Design the holder for a pump's glued-on nameplate, 61 mm along the shaft by 72 mm across and 0.5 mm thick. Take the middle of the plate's underside as datum. The holder is clamped under the head of one 3/8-16 hex screw, 14.3 mm across flats and tightened to 30 N m, on a flange face square to the shaft and 44.5 mm from the datum toward the motor. The screw's axis lies 49.3 mm below the plate and 14 mm to the left of the datum, seen from the motor with the plate on top. The flange's rim, which comes up to about 23 mm below the plate, has to be cleared. The holder must not show round the plate's three free edges. It carries only the plate, in a damp plant room; 2,000 a year.

One strip of sheet can do this with two bends, so it is laser cut, bent on the brake and painted.

The screw decides the steel. At 30 N m it clamps with about 15.7 kN, and its head bears on a ring between the 10.5 mm hole and 14.3 mm, some 74 mm². That is 212 MPa: too near the yield of S235, but comfortable for S355. The sheet is 3 mm thick.

The leg stands flat on the flange, then leans over the rim through two 45° bends with 3 mm inner radii, and ends in a flat table. The table stops 1 mm inside the plate's three free edges, so the plate hides it. Below the bend the leg tapers from 58 mm to a 20 mm tongue, set off to one side to meet the screw.

CAD program (FreeCAD, mm):

```python
"""Nameplate bracket. Its leg lies under one casing screw, leans over the adapter's rim, and carries a table at z = 0."""

import math
import FreeCAD as App
import Part
from FreeCAD import Vector

UNC_CLEAR = 10.5
JOINT_X = -40
JOINT_PCD = 186
JOINT_SCREWS = 8
JOINT_ANGLES = [(k + 0.5) * 360 / JOINT_SCREWS for k in range(JOINT_SCREWS)]
ADAPTER_T = 13
TAG_X, TAG_ANGLE, TAG_R, TAG_OFFSET, TAG_SIZE = -8.5, 131, 137.5, 15.5, (61, 72)  # nameplate
BRACKET_T = 3
BRACKET_BEND = 45
BRACKET_SCREW = 2
PLATE_CORNER = 4

X, Y, Z = Vector(1, 0, 0), Vector(0, 1, 0), Vector(0, 0, 1)


def polar(r, angle):
    return r * math.cos(math.radians(angle)), r * math.sin(math.radians(angle))


def tan(angle):
    return math.tan(math.radians(angle))


def outline(corners, u_dir=X, v_dir=Y):
    """A face through corners (u, v) or (u, v, radius)."""
    points = [u_dir * corner[0] + v_dir * corner[1] for corner in corners]
    bends = []
    for i, (u, v, *radius) in enumerate(corners):
        point = points[i]
        if not radius:
            bends.append((point, point, []))
            continue
        before = (points[i - 1] - point).normalize()
        after = (points[(i + 1) % len(points)] - point).normalize()
        half = before.getAngle(after) / 2
        setback = radius[0] / math.tan(half)
        start, end = point + before * setback, point + after * setback
        middle = point + (before + after).normalize() * (radius[0] / math.sin(half) - radius[0])
        bends.append((start, end, [Part.Arc(start, middle, end).toShape()]))
    edges = []
    for i, (start, end, arc) in enumerate(bends):
        edges += [Part.makeLine(bends[i - 1][1], start), *arc]
    return Part.Face(Part.Wire(edges))


BRACKET_HALF, BRACKET_TOE, BRACKET_HEEL = TAG_SIZE[1] / 2 - 7, TAG_SIZE[0] / 2 - 1, -TAG_SIZE[0] / 2
BRACKET_TABLE = [(x, side * (TAG_SIZE[1] / 2 - 1), PLATE_CORNER - 1) for side in (-1, 1) for x in (BRACKET_HEEL + 4, BRACKET_TOE)[::-side]]
BRACKET_LEG = JOINT_X - ADAPTER_T - BRACKET_T - TAG_X
BRACKET_KNEE = (BRACKET_LEG - BRACKET_HEEL) * tan(BRACKET_BEND)
BRACKET_HOLE = [reach - start for reach, start in zip(polar(JOINT_PCD / 2, 90 + JOINT_ANGLES[BRACKET_SCREW] - TAG_ANGLE), (TAG_OFFSET, TAG_R))]
BRACKET_TONGUE = [(BRACKET_HALF, BRACKET_KNEE - 9), *[(BRACKET_HOLE[0] + side * 10, BRACKET_HOLE[1] - 11, 5) for side in (1, -1)], (-BRACKET_HALF, BRACKET_KNEE - 9)]

leg, knee, heel, toe = BRACKET_LEG, BRACKET_KNEE, BRACKET_HEEL, BRACKET_TOE
mitre = BRACKET_T * tan(BRACKET_BEND / 2)
profile = outline([(toe, 0), (heel, 0, 2 * BRACKET_T), (leg, knee, 2 * BRACKET_T), (leg, -TAG_R), (leg + BRACKET_T, -TAG_R), (leg + BRACKET_T, knee - mitre, BRACKET_T),
                   (heel + mitre, -BRACKET_T, BRACKET_T), (toe, -BRACKET_T)], X, Z)
strip = profile.translated(Y * -BRACKET_HALF).extrude(Y * (2 * BRACKET_HALF))

front = outline([(-BRACKET_HALF, 1), (BRACKET_HALF, 1), *BRACKET_TONGUE], Y, Z)
tongue = front.translated(X * -TAG_SIZE[0]).extrude(X * (2 * TAG_SIZE[0]))
hole = Part.makeCylinder(UNC_CLEAR / 2, 2 * TAG_SIZE[0], Vector(-TAG_SIZE[0], *BRACKET_HOLE), X)

table = outline(BRACKET_TABLE).extrude(Z * -BRACKET_T)

result = strip.common(tongue).cut(hole).fuse(table).removeSplitter()
Part.show(result)
```
